- Job: the single support under one end of an overhead beam that carries a moving load. Indoors, on a concrete floor.
- Datum: the floor and the column's axis.
- Below: a 420 mm square foot plate, top face at 20 mm.
- Above: a 200 mm wide head block, underside at 3020 mm.
- Load: about 4 kN down. An emergency stop adds 1.7 kN along the beam, at 3514 mm; take it all on this column.
- The top may move 6 mm at most.
- On the back face, with left and right as seen from the front: a stop-button box with screws at 20 mm left, 1327 high, and 20 mm right, 1273 high; two cable clips with M4 screws 17 mm right at 250 and 750; an M6 earth terminal 45 mm left at 400.
- Needed: 60 a year.

Stiffness decides this column. The stop bends it with 1.7 kN x 3.49 m = 5.9 kNm at the foot. A 180 x 180 x 6 square tube takes that at 26 MPa, and its top moves a little over 4 mm. A 140 mm tube of the same wall would move about twice as far and miss the 6 mm limit.

A closed square section is equally stiff both ways and gives flat faces for the foot, the head block and the fittings. Structural S235 welds readily and is far from its yield.

The tube is sawn square to 3000 mm, the distance between foot plate and head block. Everything on the back screws straight into the 6 mm wall: four M4 threads for the stop box and the clips, and one M6 for the earth. So nobody needs to reach inside the tube.

CAD program (FreeCAD, mm):

```python
"""Lone column. Its lower end lies on z = 0, which is 20 above the floor; its back faces +y."""

import FreeCAD as App
import Part
from FreeCAD import Vector

TUBE, TUBE_R = 180, 12  # columns and beams
TUBE_WALL = 6
FOOT_T = 20
COLUMN_L = 3000
STOP_BUTTON_Z, STOP_BUTTON_FIX = 1300, (20, 27)  # on the back of the lone column
COLUMN_CLIPS = (250, 750)
EARTH_M = 6
COLUMN_EARTH = (-45, 400)
DROP_D = 18
CLIP_REACH = 8
FRONT = Vector(0, -1, 0)

STOP_BUTTON_HOLES = [(s * STOP_BUTTON_FIX[0], STOP_BUTTON_Z - s * STOP_BUTTON_FIX[1]) for s in (-1, 1)]
DROP_SCREW = DROP_D / 2 + CLIP_REACH
COLUMN_TAPS = {4: STOP_BUTTON_HOLES + [(DROP_SCREW, z) for z in COLUMN_CLIPS], EARTH_M: [COLUMN_EARTH]}


def bores(points, d, depth, way):
    return [Part.makeCylinder(d / 2, depth, p, way) for p in points]


def rounded_bar(side, radius, length):
    bar = Part.makeBox(side, side, length, Vector(-side / 2, -side / 2, 0))
    corners = [e for e in bar.Edges if e.BoundBox.ZLength > length / 2]
    return bar.makeFillet(radius, corners)


def square_tube(side, wall, radius, length):
    return rounded_bar(side, radius, length).cut(rounded_bar(side - 2 * wall, radius - wall, length))


column = square_tube(TUBE, TUBE_WALL, TUBE_R, COLUMN_L)
for m, points in COLUMN_TAPS.items():  # stop button, cable clips and earth
    column = column.cut(bores([Vector(x, TUBE / 2, z - FOOT_T) for x, z in points], m, TUBE_WALL, FRONT))

result = column
Part.show(result)
```
